- Floor of a bench-top laboratory chiller. 1,500 a year.
- Datum: bench level, middle of the cabinet's front face; x sideways, y rearward. All in mm.
- It rests at height 17.2 on flanges of the front and rear panels. Four feet below have M4 screws at x ±96, y 21 and 369. Filled, the machine weighs 32.8 kg: 80 N a foot.
- Front and rear panels: inner faces at y 1.2 and 388.8; their side flanges fill the corners for 24 from each outer face.
- Side panels: inner faces at x ±111.8, M4 screws at y 53 and 341, height 28; vents start at height 45.
- Compressor, 10.4 kg, on rubber mounts: M6 at x ±50.8, y 195.5 and 360.5.
- Fan shroud: M4 at x -64.7 and 55.3, y 97.
- Accumulator: M6 at (-81, 164).
- Pipe clips and valve: M4 at (82, 96), (73.9, 186), (58, 166).
- A 13 mm drip tube passes at (-92, 326). Condensate may drip.

The base ties feet, panels and compressor together, and it may get wet. I laser-cut it from 1.5 mm galvanised steel and bend it; the zinc resists drips without a paint step.

- **Side flanges, 20 mm high.** They lie against the side panels and hold the nuts for their screws. Their top edge is at height 37.2, about 8 mm below the vents. They run from y 25 to 365, so they clear the corner flanges by 1 mm.
- **Front and rear flanges, 12 mm high.** They stiffen the short edges and stand 1.8 mm clear of the panels.
- **5.4 mm holes.** These take clinch nuts, so feet, clips and side panels need no spanner inside.
- **6 mm holes.** Pressed studs carry the compressor: 10.4 × 9.81 / 4 = 26 N each at rest.
- **15 mm hole.** It leaves 1 mm round the drip tube.

The corners stay open, so nothing needs welding.

The part in build123d (millimetres):

```python
"""Base. Here z = 0 is its underside, 17.2 above the bench; x and y run from the datum."""

from build123d import *

HALF = 113
DEPTH = 390
FOOT = 16
T, CHASSIS_T = 1.2, 1.5
OUT = HALF - T
SIDE_FLANGE = 24
TOP_FLANGE = 12
RIM = 20
BASE_Z = FOOT + T
FLOOR = BASE_Z + CHASSIS_T
CHASSIS_GAP = 3
CLINCH4 = 5.4
SCREW_Y = (53, 341)
LOW_SCREW_Z = 28
FOOT_X, FOOT_Y = 96, 21
FEET = [(s * FOOT_X, y) for y in (FOOT_Y, DEPTH - FOOT_Y) for s in (-1, 1)]
TUBE_D = 13
TANK_Y = 270
TRAY_DRAIN = (-92, 56)
FIN_X = -84
FIN_T, FIN_PITCH, FINS = 0.15, 2.2, 73
FIN_END = FIN_X + (FINS - 1) * FIN_PITCH + FIN_T
LINE_X = 98
SLEEVE_T = 6
SHROUD_X = (FIN_X + FIN_END) / 2
SHROUD_Y = 84
SHROUD_FEET = [(SHROUD_X + s * 60, SHROUD_Y + 13) for s in (-1, 1)]
COMPRESSOR_Y = 278
MOUNTS = [(u * 50.8, COMPRESSOR_Y + v * 82.5) for u in (-1, 1) for v in (-1, 1)]
DRIER_Y = 52
DRIER_L = 88
CROSS_SEAT = 6
CROSS_Y = DRIER_Y + DRIER_L + CROSS_SEAT
CAPILLARY_Y = 186
CAPILLARY_PITCH = 2.7
CAPILLARY_TURNS = 6
CAPILLARY_X = LINE_X - CAPILLARY_TURNS * CAPILLARY_PITCH
VALVE_X = 58
VALVE_FOOT = 20
ACCUMULATOR = Vector(-81, 164, FLOOR + SLEEVE_T)
DRIER_CLIP, COIL_CLIP, CLIP_FOOT = (LINE_X, DRIER_Y + DRIER_L / 2), ((LINE_X + CAPILLARY_X) / 2, CAPILLARY_Y), 16
LINE_SCREWS = [(x - CLIP_FOOT, y) for x, y in (DRIER_CLIP, COIL_CLIP)] + [(VALVE_X, CROSS_Y + VALVE_FOOT)]
Y = Vector(0, 1, 0)
Z = Vector(0, 0, 1)
CUT, STANDING = Mode.SUBTRACT, (Align.CENTER, Align.CENTER, Align.MIN)


def rod(d, z0, z1, places=((0, 0),), mode=Mode.ADD):
    with Locations(*places), Locations((0, 0, z0)):
        Cylinder(d / 2, z1 - z0, align=STANDING, mode=mode)


def block(size, z0, z1, places=((0, 0),), mode=Mode.ADD, r=0):
    with BuildPart() as one:
        with BuildSketch(Plane.XY.offset(z0)):
            RectangleRounded(*size, r) if r else Rectangle(*size)
        extrude(amount=z1 - z0)
    with Locations(*places):
        add(one.part, mode=mode)


def holes(d, places, t=3):
    rod(d, 0, t, places, CUT)


def cross_holes(d, places, x0=-HALF, x1=HALF):
    """Holes along x, at (y, z)."""
    with Locations(Plane.YZ.offset(x0)), Locations(*places):
        Cylinder(d / 2, x1 - x0, align=STANDING, mode=CUT)


def flange(start, end, t, height):
    """Bends a flange up (down if negative) from a sheet that lies left of the edge; inside radius t."""
    edge = Vector(end) - Vector(start)
    out = edge.cross(Z)
    with BuildSketch(Plane(Vector(start) + Z * t / 2, out, out.cross(Z * height))) as section:
        with Locations((0, 1.5 * t)):
            Circle(2 * t)
            Circle(t, mode=CUT)
            Rectangle(2 * t, 2 * t, align=(Align.MIN, Align.MAX), mode=Mode.INTERSECT)
        with Locations((t, 1.5 * t)):
            Rectangle(t, abs(height) - 2 * t, align=Align.MIN)
    extrude(section.sketch, edge.length, edge.normalized())


def tray(half, y0, y1, t, sides, near=0, far=0, inset=0):
    """A sheet by its outside sizes, with flanges of the given heights and open corners."""
    x, y0, y1 = half - 2 * t, y0 + 2 * t * bool(near), y1 - 2 * t * bool(far)
    block((2 * x, y1 - y0), 0, t, [(0, (y0 + y1) / 2)])
    a, b = (inset, DEPTH - inset) if inset else (y0, y1)
    for start, end, height in ((x, a), (x, b), sides), ((-x, b), (-x, a), sides), ((-x, y0), (x, y0), near), ((x, y1), (-x, y1), far):
        if height:
            flange(start, end, t, height)


with BuildPart() as part:
    tray(OUT, CHASSIS_GAP, DEPTH - CHASSIS_GAP, CHASSIS_T, RIM, TOP_FLANGE, TOP_FLANGE, inset=SIDE_FLANGE + 1)
    holes(CLINCH4, FEET + LINE_SCREWS)
    holes(6.6, [(ACCUMULATOR.X, ACCUMULATOR.Y)])
    holes(TUBE_D + 2, [Y * TANK_Y + TRAY_DRAIN])
    holes(4, SHROUD_FEET)
    holes(6, MOUNTS)
    cross_holes(CLINCH4, [(y, LOW_SCREW_Z - BASE_Z) for y in SCREW_Y])

result = part.part
```
